We need the front cover of a 40 mm air cylinder. It closes the bore, guides and seals the rod, and holds the front stop. All depths are from the body's front face.

The body offers a 42 mm seat, 4.5 mm deep, then a 30° cone down to the bore. A retaining ring sits in a groove from 2 to 3.85 mm and leaves 32 mm free inside its lugs. Air enters all round the bore between 11.5 and 16.5 mm.

The cover houses:
- a 15.97 mm rod;
- a rod seal, 16 × 22 × 3.6 mm, with a 19 mm wiper lip in front;
- a bronze bush, 20.05 mm across, 6 mm long;
- an O-ring, 37.5 × 1.5 mm;
- a urethane stop, 32.8 mm across with a 34.2 × 0.7 mm lip, lying from 13 to 17.5 mm.

Stops press it outwards with 4.5 kN. Proof pressure is 1.5 MPa.

Rod, bush and seal must share one line with the bore. I turn the cover from 6061-T6 and cut the spigot, stop seat, bush seat and seal groove in one chucking.

A coned flange, 41.7 mm across, rests on the body's cone, so the cover cannot go in too far, and the ring stops it coming out. The 28 mm boss in front clears the ring's lugs. The spigot is 39.9 mm across, with its O-ring groove at 6.7 mm, already in the true bore; the 37.6 mm groove squeezes the cord by about a fifth.

From 10 mm inward the nose narrows to 37 mm, which leaves a ring-shaped passage for the air. The stop sits in a 33 mm recess, 2 mm deep, and its lip snaps into a 34.6 mm undercut. The bush presses in from the same side, down to a 1.3 mm wall that parts it from the rod seal's 22 × 4 mm groove.

CAD program (OpenSCAD, mm):

```openscad
// Rod cover.

$fn = 96;
eps = 0.01;

edge = 0.3;  // broken edges and small lead-ins
lead_angle = 30;  // lead-ins that a seal passes
seat_d = 42;
seat_depth = 4.5;  // from here one cone runs down to the bore: it leads the seals in and stops the cover
rod_chamfer = 0.5;
bumper_seat_d = 33;
bumper_seat_depth = 2;
undercut_d = 34.6;
undercut_w = 0.8;
boss_d = 28;
boss_sink = 0.5;
flange_d = 41.7;
flange_at = 3.9;
cover_d = 39.9;
cover_end = 10;
cover_groove_d = 37.6;
cover_groove_at = 6.7;
nose_d = 37;
nose_end = 15;
lip_hole_d = 19;
rod_clear_d = 16.5;
rod_seal_d = 22;
rod_seal_at = 1.7;
rod_seal_w = 4;
nose_floor = nose_end - bumper_seat_depth;
bush_seat_d = 20;
bush_at = 7;
bush_l = nose_floor - bush_at;
gasket_groove_w = 2;

// Length of a seal lead-in that drops by radial.
function lead_length(radial) = radial / tan(lead_angle);

// A round piece, from (diameter, z) corners.
module turned(points) {
    rotate_extrude()
        polygon([for (p = points) [p[0] / 2, p[1]]]);
}

// A flat-bottomed hole with a chamfered mouth.
module recess(d, depth) {
    turned([
        [0, -depth], [d, -depth], [d, -edge],
        [d + 2 * (edge + eps), eps], [0, eps],
    ]);
}

// A recess with an undercut for the bumper's lip.
module bumper_seat() {
    recess(bumper_seat_d, bumper_seat_depth);
    translate([0, 0, -bumper_seat_depth])
        cylinder(d = undercut_d, h = undercut_w);
}

// The point of that diameter on the cover seat's cone, as (diameter, depth below the body's front face).
function seat_cone(d) = [d, seat_depth + lead_length((seat_d - d) / 2)];

// Boss, coned flange, spigot and O-ring groove, as (diameter, depth below the body's front face).
groove_end = cover_groove_at + gasket_groove_w;
cover_outline = [
    [0, boss_sink],
    [boss_d - 2 * rod_chamfer, boss_sink],
    [boss_d, boss_sink + rod_chamfer],
    [boss_d, flange_at],
    [flange_d, flange_at],
    seat_cone(flange_d),
    seat_cone(cover_d),
    [cover_d, cover_groove_at],
    [cover_groove_d, cover_groove_at],
    [cover_groove_d, groove_end],
    [cover_d, groove_end],
    [cover_d, cover_end - lead_length(edge)],
    [cover_d - 2 * edge, cover_end],
];

nose_outline = [
    [nose_d, cover_end],
    [nose_d, nose_end - edge],
    [nose_d - 2 * edge, nose_end],
    [0, nose_end],
];

difference() {
    turned(concat(cover_outline, nose_outline));

    translate([0, 0, nose_end])
        bumper_seat();
    translate([0, 0, nose_floor])
        recess(bush_seat_d, bush_l);
    cylinder(d = rod_clear_d, h = nose_end + eps);

    // Rod seal groove, and the opening for its wiper lip.
    cylinder(d = lip_hole_d, h = rod_seal_at + eps);
    translate([0, 0, rod_seal_at])
        cylinder(d = rod_seal_d, h = rod_seal_w);
}
```
